The shaft of a 47 W brushless motor carries a ring magnet and drives a gearhead through a pinion. Stations run from its front end.

- Pinion: 0 to 8, bore 4 JS7 with a flat 1.5 from the axis.
- Two 625 bearings, 5 × 16 × 5: front from 17.1 to 22.1, rear from 79.1 to 84.1. The front one stays on the shaft. The rear one is slid on by hand and is pressed forwards by a 20 N spring.
- Magnet: bore 12, outside 17.2, 43 long, from 31.6, glued on from the rear. It needs iron inside it as far as the stator reaches, to 67.6.
- Winding parts leave an 18 mm opening in front of the magnet.
- 3,480 rpm; 0.22 N·m at peak.
- Dry inside the motor.
- Make 1,500 a year.

The magnet needs iron behind it, and a separate sleeve would add a joint and run-out. So the shaft is one piece of C45, turned from both ends, with its seats ground in one holding.

Its middle is 11.96 mm from 31.6 to 67.6 and serves as the magnet's iron, with a 0.04 gap for glue. A 14 mm collar in front sets the magnet's place and passes the 18 mm opening. Behind the iron the shaft drops to 8 mm, where the magnet simply overhangs.

The diameters fall towards both ends, so everything slides on over smaller seats. The front bearing is pressed on 5.005 and the rear one slides on 4.99; both stop at the 8 mm section. The pinion's seat is 4.012, a light press, with a flat against slipping. Taken as 3.5 mm round, it sees about 26 MPa of shear at the peak torque.

The part in build123d (millimetres):

```python
"""Rotor shaft. z points to the rear; the front end, station 0, lies at z = 82.4."""

from build123d import *

EDGE = 0.3  # broken edges
GLUE_GAP = 0.04
RING_PRESS = 0.005
PINION_PRESS = 0.012
BALL_W = 7
BALL_AT = 36.8
SHOULDER_AT = BALL_AT + BALL_W
SHOULDER_L = 0.5
FACE = {1: 6, 2: 6, 3: 14}
CARRIER_T = {1: 4, 2: 4, 3: 8}
END_PLAY = 0.2  # on each side of a planet
THRUST_T = 0.5
SUN_GAP = 0.3  # between a sun and the carrier in front of it
STAGE_L = {stage: CARRIER_T[stage] + FACE[stage] + 2 * END_PLAY + THRUST_T for stage in FACE}
CARRIER_AT = {3: SHOULDER_AT + SHOULDER_L}
CARRIER_AT[2] = CARRIER_AT[3] + STAGE_L[3]
CARRIER_AT[1] = CARRIER_AT[2] + STAGE_L[2]
SUN_AT = {stage: CARRIER_AT[stage] + CARRIER_T[stage] + SUN_GAP for stage in FACE}
PINION_L = 8
PINION_BORE = 4
PINION_FLAT = 1.5
MOTOR_AT = 100
FRONT_SHIELD_L = 11
HOUSING_AT = MOTOR_AT + FRONT_SHIELD_L
HOUSING_NECK_L = 3
MOTOR_BEARING_D = 5
MOTOR_BEARING_W = 5
ROTOR_SEAT_D = MOTOR_BEARING_D + RING_PRESS
REAR_SEAT_D = MOTOR_BEARING_D - 0.01  # g6: the rear bearing slides on by hand, and the wave washer holds it on its shoulder
FRONT_BEARING_AT, REAR_BEARING_AT = 99.5, 161.5
LAMINATION_T, LAMINATIONS = 0.5, 72
STACK_L = LAMINATIONS * LAMINATION_T
STACK_AT = HOUSING_AT + HOUSING_NECK_L
ROTOR_SHAFT_D = 8
CORE_D, CORE_COLLAR_D, CORE_COLLAR_L = 12, 14, 1.5  # the shaft's middle is the magnet's back iron, and its collar the magnet's stop
BASE = (Align.CENTER, Align.CENTER, Align.MIN)


def boss(d, start, end):
    with Locations((0, 0, start)):
        Cylinder(d / 2, end - start, align=BASE)


def rims(part, *places):
    """The circular edges about the axis at each (diameter, z)."""
    circles = part.edges().filter_by(GeomType.CIRCLE)
    return [e for e in circles for d, z in places if abs(2 * e.radius - d) < 1e-3 and (e.arc_center - Vector(0, 0, z)).length < 1e-3]


front, rear = SUN_AT[1], REAR_BEARING_AT + MOTOR_BEARING_W
seat, shoulder = front + PINION_L, FRONT_BEARING_AT + MOTOR_BEARING_W
with BuildPart() as shaft:
    boss(PINION_BORE + PINION_PRESS, front, seat)
    boss(ROTOR_SEAT_D, seat, shoulder)
    boss(ROTOR_SHAFT_D, shoulder, REAR_BEARING_AT)
    boss(CORE_COLLAR_D, STACK_AT - CORE_COLLAR_L, STACK_AT)
    boss(CORE_D - GLUE_GAP, STACK_AT, STACK_AT + STACK_L)
    boss(REAR_SEAT_D, REAR_BEARING_AT, rear)
    chamfer(rims(shaft, (PINION_BORE + PINION_PRESS, front), (CORE_D - GLUE_GAP, STACK_AT + STACK_L), (REAR_SEAT_D, rear)), EDGE)
    chamfer(rims(shaft, (ROTOR_SEAT_D, seat), (ROTOR_SHAFT_D, shoulder), (ROTOR_SHAFT_D, REAR_BEARING_AT)), EDGE / 2)
    with Locations((PINION_FLAT, 0, front)):
        Box(PINION_BORE, PINION_BORE, PINION_L, align=(Align.MIN, Align.CENTER, Align.MIN), mode=Mode.SUBTRACT)

result = shaft.part
```
